A fan unit for network switches, built 100,000 times a year, needs a plate for its type and origin on the right side of its steel body, readable when the unit is out of the switch. It should also cover two flush rivet heads, 3.1 mm across and 7 mm apart in height, 34.8 mm behind the face, and start behind the latch windows, which end 13.6 mm behind the face, and end ahead of the side's rear edge, which curves forward as it rises and lies 46.5 mm behind the face at 5.2 mm above the middle between the rivets; the side slides past the bay's wall with a gap of 0.3 to 1.0 mm.

The narrow gap beside the bay rules out a raised plate, so this is self-adhesive PET film, 0.1 mm thick, cut to shape.

Covering both rivet heads takes 7 + 3.1 = 10.1 mm of height; the label has 10.4 mm. That leaves only 0.15 mm beyond each head, so it has to be placed with care. The length of 32 mm gives room for the text and fits the side: from 13.8 mm behind the face, just clear of the latch windows, the label runs to 45.8 mm, which puts its upper rear corner just under 1 mm inside the curved edge. With a length of 33.6 mm from the same front end, that corner would hang about 0.4 mm over the edge, where it could catch and peel as the unit slides in. Corners of 1 mm radius are less likely to lift than sharp ones when the unit is handled.

The model, in CadQuery:

```python
"""Origin label."""

import cadquery as cq

LABEL_T = 0.1
ORIGIN_LABEL = (32, 10.4)

label = (
    cq.Workplane("XY")
    .rect(*ORIGIN_LABEL)
    .extrude(LABEL_T)
    .edges("|Z")
    .fillet(1)
)

result = label
```
